The part closes the rear of a motor housing and carries the rear bearing, a shaft seal and the fan's cowl. Datum: the housing's rear face, on the axis. The housing has a 94 H7 recess 4 mm deep and three M4 threads at (±49.6, 20) and (0, −53.5) mm. The bearing is 35 mm across and 11 mm wide; its rear face stands 13.1 mm behind the datum, and a wave washer (27 × 34.4 mm) needs a 0.9 mm gap behind it. The seal is 24 × 5 mm on a 15 mm shaft. The cowl takes M4 screws at both sides and on top, 8 mm behind the datum, where its inside lies at radius 59.5 mm and closes by 2° rearwards. Coil ends reach 2 mm behind the datum between radii 31 and 41 mm, and the fan starts at 26 mm. Loads are 80 N radial and up to 150 N axial. Hosed water must stay out. 20,000 a year.

The bearing must run true to the housing, so spigot and bearing seat are turned in one chucking on an A380 die casting. The 94 mm spigot is 3.5 mm long in a 4 mm recess, so the outer face seats first. Bare metal faces don't keep hosed water out, so the spigot is smeared with non-setting sealant before the shield goes on.

The bearing seat's floor lies 14 mm behind the datum: 13.1 for the bearing and 0.9 for the washer. Beyond it a shoulder with a 20 mm bore stops the seal, which is pressed in from outside over a 0.8 mm lead-in.

Loads are light, so the end wall is 3 mm thick, stiffened by six 2 mm ribs instead of solid metal. The ribs start 10 mm behind the datum, 8 mm clear of the coils. The shield ends at 23 mm, 3 mm short of the fan.

Three lugs take the housing screws through cored holes. Three arms carry the cowl; their ends are cut to its 2° slope so that it lies flat, and are tapped M4.

The part in CadQuery (millimetres):

```python
"""Rear shield."""

from math import radians, sqrt, tan
import cadquery as cq

DRAFT = 2
TAP_DRILL, CLEAR = {3: 2.5, 4: 3.3, 5: 4.2}, {3: 3.4, 4: 4.5, 5: 5.5}
TAP_RUNOUT = 1.5
HOUSING_X, HOUSING_L, HOUSING_R = 25, 105, 50
RECESS_D = 94
FIN_PITCH = 10
LUG_R = 53.5
LUG_UP = 2 * FIN_PITCH
LUGS = [(side * sqrt(LUG_R**2 - LUG_UP**2), LUG_UP) for side in (-1, 1)] + [(0, -LUG_R)]
SHIELD_H, SHIELD_LUG_H, SHIELD_LUG_W, SHIELD_LUG_R = 23, 11.5, 12, 58.5
SPIGOT_D, SPIGOT_L, SPIGOT_BORE = RECESS_D, 3.5, 89.5  # j6 in H7
BEARING_D = 35
SEAT_MOUTH = 1
SEAT_FLOOR = 14
RELIEF_D = 27
RELIEF_L = 1
SEAL_D = 24
SEAL_Z = 17
SEAL_MOUTH_D = 24.6
SEAL_LEAD = 0.8
SEAL_STOP_D = 20  # bore of the shoulder that the seal is pressed against
REAR_X = HOUSING_X + HOUSING_L
COWL_X = 131
COWL_REACH = 60.5
COWL_DRAFT = 2
COWL_T = 0.8
COWL_SCREW_X = 138
COWL_TAP = 9
COWL_SCREWS = (0, 90, 180)


def turned(*profile, rounds=()):
    """A solid of revolution about z from (r, z) corners; rounds are (corner, radius)."""
    half = cq.Sketch().polygon([*profile, profile[0]])
    for corner, radius in rounds:
        half = half.reset().vertices(cq.NearestToPointSelector((*profile[corner], 0))).fillet(radius)
    return cq.Workplane("XZ").placeSketch(half.reset()).revolve(360, (0, 0, 0), (0, 1, 0))


def tapped(size, depth):
    """The room of a blind tapped hole that goes down from z = 0."""
    r, floor = TAP_DRILL[size] / 2, depth + TAP_RUNOUT
    return turned((0, 0), (size / 2, 0), (size / 2, -depth), (r, -depth), (r, -floor), (0, -floor - 0.6 * r))


def cored(d, length, angle=DRAFT):
    """The room of a core pin, d across at z = 0 and wider above."""
    return turned((0, 0), (d / 2, 0), (d / 2 + length * tan(radians(angle)), length), (0, length))


def cowl_screws(x):
    """Where the cowl's screws pass its inside, at both sides and on top, for a piece with its origin at station x."""
    r = COWL_REACH - COWL_T - (COWL_SCREW_X - COWL_X) * tan(radians(COWL_DRAFT))
    return [
        cq.Location((0, 0, 0), (0, 0, 1), angle) * cq.Location((r, 0, COWL_SCREW_X - x), (0, 1, 0), 90 - COWL_DRAFT)
        for angle in COWL_SCREWS
    ]


def shield_body(rear):
    """An end shield before its hub is bored; the rear one has three arms for the cowl."""
    top, floor = SHIELD_H, SHIELD_H - 3
    body = turned((0, top), (15.5, top), (17.5, floor), (20.5, floor), (23, top), (43.5, top), (47.2, top - 4), (47.8, 4.5),
                  (HOUSING_R - 0.2, 4), (HOUSING_R, 0), (SPIGOT_D / 2, 0), (SPIGOT_D / 2, -SPIGOT_L), (SPIGOT_BORE / 2, -SPIGOT_L),
                  (44, floor - 2), (42, floor), (24.5, floor), (21.8, floor - 3), (21, SEAT_MOUTH), (0, SEAT_MOUTH),
                  rounds=[(k, 1) for k in (1, 2, 3, 4, 8)] + [(7, 0.8)] + [(k, 2) for k in (5, 6, 13, 14, 15, 16)])
    lugs = (
        cq.Sketch()
        .push([(0, LUG_UP)]).rect(2 * SHIELD_LUG_R, SHIELD_LUG_W).reset()
        .push([(0, -LUG_R)]).rect(SHIELD_LUG_W, 2 * SHIELD_LUG_R).reset()
        .circle(SHIELD_LUG_R, mode="i")
        .circle(45, mode="s")
        .vertices().fillet(1).reset()
    )
    body = body.union(cq.Workplane("XY").placeSketch(lugs).extrude(SHIELD_LUG_H, taper=DRAFT))
    for x, y in LUGS:
        body = body.cut(cored(CLEAR[4], SHIELD_LUG_H).translate((x, y, 0)))

    # ribs
    rib_h = floor - 9.8
    spread = 2 * rib_h * tan(radians(DRAFT))
    rib = (
        cq.Workplane("XY", origin=(33, 0, 10))
        .rect(25, 2)
        .workplane(offset=rib_h)
        .rect(25 + spread, 2 + spread)
        .loft()
    )
    for k in range(6):
        body = body.union(rib.rotate((0, 0, 0), (0, 0, 1), 30 + 60 * k))

    if rear:
        arms = (
            cq.Workplane("XY")
            .polarArray(55, 0, 180, 3)
            .rect(20, 9)
            .extrude(COWL_SCREW_X - REAR_X + 4.5, taper=DRAFT)
        )
        for seat in cowl_screws(REAR_X):
            arms = arms.cut(cq.Workplane(cq.Plane(seat)).rect(30, 30).extrude(10))
        body = body.union(arms)
    return body


rear = True

relief = SEAT_FLOOR + RELIEF_L
shield = shield_body(rear).cut(
    turned((0, 0), (BEARING_D / 2, 0), (BEARING_D / 2, SEAT_FLOOR), (RELIEF_D / 2, SEAT_FLOOR), (RELIEF_D / 2, relief),
           (SEAL_STOP_D / 2, relief), (SEAL_STOP_D / 2, SEAL_Z), (SEAL_D / 2, SEAL_Z), (SEAL_D / 2, SHIELD_H - SEAL_LEAD),
           (SEAL_MOUTH_D / 2, SHIELD_H), (0, SHIELD_H))
)
if rear:
    for seat in cowl_screws(REAR_X):
        shield = shield.cut(cq.Workplane(obj=tapped(4, COWL_TAP).val().moved(seat)))

result = shield
```
